- Job: joins a motor-driven finger to its knuckle and carries the worm that walks round a fixed wheel.
- Datum: knuckle pivot; x across, y to the finger's back, z along the finger.
- Pivot: a 3 mm rod on x, in two flanged bushes (seat 4.5 mm, flange 5.2 × 0.5 mm).
- Wheel: 4 mm wide, 8.1 mm radius, fixed at x = 0; its neck leaves toward the palm, and a cord is threaded through an eye in its side.
- Worm: on y at z = −11, 5.6 mm long, 8.2 mm across, centred at y = 0. At either end a bush: 5 mm, 2.5 mm long, flange 6.2 × 0.6 mm.
- Motor: along z at y = 13.5, M8 × 0.5 nose, shoulder at z = 0.5.
- Drive: two mitre gears, 6.9 mm across, one on the worm's shaft from y = 7 on, one on the motor's shaft up to z = −4.5.
- Finger housing: starts at z = 0.5; two M2 screws along y at x = ±3.7, z = 6.6.
- Cap: a plastic shell that covers the gears from below, up to z = −0.2; two 1.5 mm pips snap into the sides of the motor's plate at y = 10, z = −1.6.
- Room: below the pivot, walls at x = ±6.15, a front wall, which lies at y = −3.8 when the lean is 0°, and a floor 18.5 mm away; elsewhere 15 mm of width. It turns 90°, from a lean of 18° toward the palm; opened 1.5° further, the case stops on the front wall.
- Load: 5.65 N m at the pivot, held by the worm.
- 1500 a year.

5.65 N m on the wheel's 7.5 mm pitch radius pushes the worm along its axis with 750 N. The case has a wall at each end of the worm, so a bush flange takes this thrust either way. The flange's ring of 10.6 mm² presses the aluminium with 71 MPa, which 7075-T6 bears easily.

Between the walls the case is open below, and the worm goes in from there. Both bush seats are reamed in one line from the palm side, which keeps the worm square to the wheel.

A slot 4.1 mm wide lets the wheel through with 0.05 mm on each side. It leaves two lugs for the pivot bushes, whose flanges sit in recesses.

The motor screws into a plate 3.5 mm thick, which matches its nose. Two posts above the plate take the housing's screws. They stand inside the housing, so a load on the finger presses face on face.

A 2 mm hole in each side wall gives access to the cord's eye on the wheel. The whole is milled from the solid.

The model, in FreeCAD:

```python
"""Gear case."""

import math

import FreeCAD as App
import Part
from FreeCAD import Vector

X, Y, Z = Vector(1, 0, 0), Vector(0, 1, 0), Vector(0, 0, 1)


def polar(r, angle, about=(0, 0)):
    return about[0] + r * math.cos(math.radians(angle)), about[1] + r * math.sin(math.radians(angle))


WORM_L = 5.6
WHEEL_W = 4
WORM_Z, MOTOR_Y = -11, 13.5
EYE = polar(6.1, 49)
THREADING_AT, THREADING_D = polar(math.hypot(*EYE), -16), 2  # lines up with the eye when the finger is half closed
BUSH_D = 4.5
BUSH_FLANGE_D = 5.2
BUSH_FLANGE_W = 0.5
LUG_R = 3.2
BEARING_D = 5
BEARING_W = 2.5
BEARING_FLANGE_W = 0.6
WALL_IN, WALL_OUT = WORM_L / 2 + BEARING_FLANGE_W, WORM_L / 2 + BEARING_W
NOSE_D = 8
SEAM_Z0, SEAM_Z1, CASE_PLATE_Z = -0.2, 0.5, -3
CASE_HALF, CASE_PLATE_HALF, CASE_FLANGE_HALF, CASE_SLOT = 4.6, 5.9, 6.8, WHEEL_W / 2 + 0.05
POST_Y0, POST_Y1, POST_Z0, POST_Z1, POST_HALF = 3.5, 7, 4.4, 8.6, 5.5
CASE_SLOT_Y, CASE_SLOT_Z, CASE_WINDOW_Z, CASE_FOOT_Z = 8.4, -7.8, -6.8, -15
CASE_FRONT, CASE_REAR, CASE_KNEE_Z = -6.1, 6.7, -7.2
CASE_SIDE = [(-3, 1.1), (CASE_FRONT, CASE_KNEE_Z), (CASE_FRONT, CASE_FOOT_Z), (CASE_REAR, CASE_FOOT_Z), (CASE_REAR, CASE_WINDOW_Z), (9.4, -4.5),
             (9.4, SEAM_Z1), (POST_Y1, SEAM_Z1), (POST_Y1, POST_Z0), (POST_Y0, POST_Z0), (POST_Y0, LUG_R, 1.2), (0, LUG_R)]
CLAMP_X, CLAMP_Z = 3.7, 6.6
SNAP_Y, SNAP_Z, SNAP_D = 10, -1.6, 1.6
# at, way, diameter, depth
CASE_BORES = [((CASE_HALF, 0, 0), -X, BUSH_D, 2 * CASE_HALF), ((0, CASE_FRONT, WORM_Z), Y, BEARING_D, CASE_REAR - CASE_FRONT),
              ((0, MOTOR_Y, SEAM_Z1), -Z, NOSE_D, SEAM_Z1 - CASE_PLATE_Z),
              *[((s * CLAMP_X, POST_Y0, CLAMP_Z), Y, 2, POST_Y1 - POST_Y0) for s in (-1, 1)],
              *[((s * CASE_HALF, 0, 0), X * -s, BUSH_FLANGE_D + 0.1, BUSH_FLANGE_W) for s in (-1, 1)],
              *[((s * CASE_HALF, *THREADING_AT), X * -s, THREADING_D, CASE_HALF - CASE_SLOT) for s in (-1, 1)],
              *[((s * CASE_PLATE_HALF, SNAP_Y, SNAP_Z), X * -s, SNAP_D, 0.7) for s in (-1, 1)]]


def outline(corners, via=None):
    """A face through corners (u, v), each rounded if it has a radius. The closing edge is an arc if it has a point to go via."""
    points, joints = [Vector(*c[:2]) for c in corners], []
    for k, corner in enumerate(corners):
        p = points[k]
        if len(corner) < 3 or not corner[2]:
            joints.append((p, None, p))
            continue
        a, b = (points[k - 1] - p).normalize(), (points[(k + 1) % len(points)] - p).normalize()
        half = math.acos(a.dot(b)) / 2
        leg = corner[2] / math.tan(half)
        middle = p + (a + b).normalize() * (corner[2] * (1 / math.sin(half) - 1))
        joints.append((p + a * leg, middle, p + b * leg))
    edges = []
    for k, (start, middle, end) in enumerate(joints):
        last = joints[k - 1][2]
        if k == 0 and via:
            edges.append(Part.Arc(last, via, start).toShape())
        elif (start - last).Length > 1e-6:
            edges.append(Part.LineSegment(last, start).toShape())
        if middle:
            edges.append(Part.Arc(start, middle, end).toShape())
    return Part.Face(Part.Wire(edges))


def rect(u0, u1, v0, v1, r=0, r_top=None):
    r_top = r if r_top is None else r_top
    return outline([(u0, v0, r), (u1, v0, r), (u1, v1, r_top), (u0, v1, r_top)])


def along_x(face, x0, x1):
    """Extrudes a face drawn in y and z."""
    face.Placement = App.Placement(X * x0, App.Rotation(Vector(1, 1, 1), 120))
    return face.extrude(X * (x1 - x0))


def along_y(face, y0, y1):
    """Extrudes a face drawn in x and z."""
    face.Placement = App.Placement(Y * y0, App.Rotation(X, 90))
    return face.extrude(Y * (y1 - y0))


def along_z(face, z0, z1):
    """Extrudes a face drawn in x and y."""
    face.Placement = App.Placement(Z * z0, App.Rotation())
    return face.extrude(Z * (z1 - z0))


# the front edge starts where it leaves the round of the lug
start, knee = Vector(*CASE_SIDE[0]), Vector(*CASE_SIDE[1])
front = (knee - start).normalize()
lean = start.dot(front)
start = start + front * (math.sqrt(lean ** 2 + LUG_R ** 2 - start.dot(start)) - lean)
side = outline([(start.x, start.y), *CASE_SIDE[1:]], Vector(*polar(LUG_R, 135)))

case = along_x(side, -CASE_HALF, CASE_HALF)
case = case.common(along_y(rect(-CASE_HALF, CASE_HALF, CASE_FOOT_Z, 10, 4, 0), -10, 10))
for block in (
    along_z(rect(-CASE_PLATE_HALF, CASE_PLATE_HALF, POST_Y1, MOTOR_Y + 5.6, 0, 5.6), CASE_PLATE_Z, SEAM_Z1),  # motor plate
    along_z(rect(-CASE_FLANGE_HALF, CASE_FLANGE_HALF, POST_Y1 - 1, MOTOR_Y + CASE_FLANGE_HALF, 0, CASE_FLANGE_HALF), SEAM_Z0, SEAM_Z1),  # flange between the housing and the cap
    along_z(rect(-POST_HALF, POST_HALF, POST_Y0, POST_Y1, 0.8, 0), POST_Z0, POST_Z1),
):
    case = case.fuse(block).removeSplitter()
case = case.cut(along_x(rect(-10, CASE_SLOT_Y, CASE_SLOT_Z, 10), -CASE_SLOT, CASE_SLOT))  # wheel
case = case.cut(along_x(rect(-10, -WALL_OUT, CASE_FOOT_Z, 0), -CASE_SLOT, CASE_SLOT))  # its neck
case = case.cut(along_x(rect(-WALL_IN, WALL_IN, CASE_FOOT_Z, CASE_WINDOW_Z, 0, 1.2), -6, 6))  # worm
for at, way, d, depth in CASE_BORES:
    case = case.cut(Part.makeCylinder(d / 2, depth, Vector(*at), way))

result = case.removeSplitter()
Part.show(result)
```
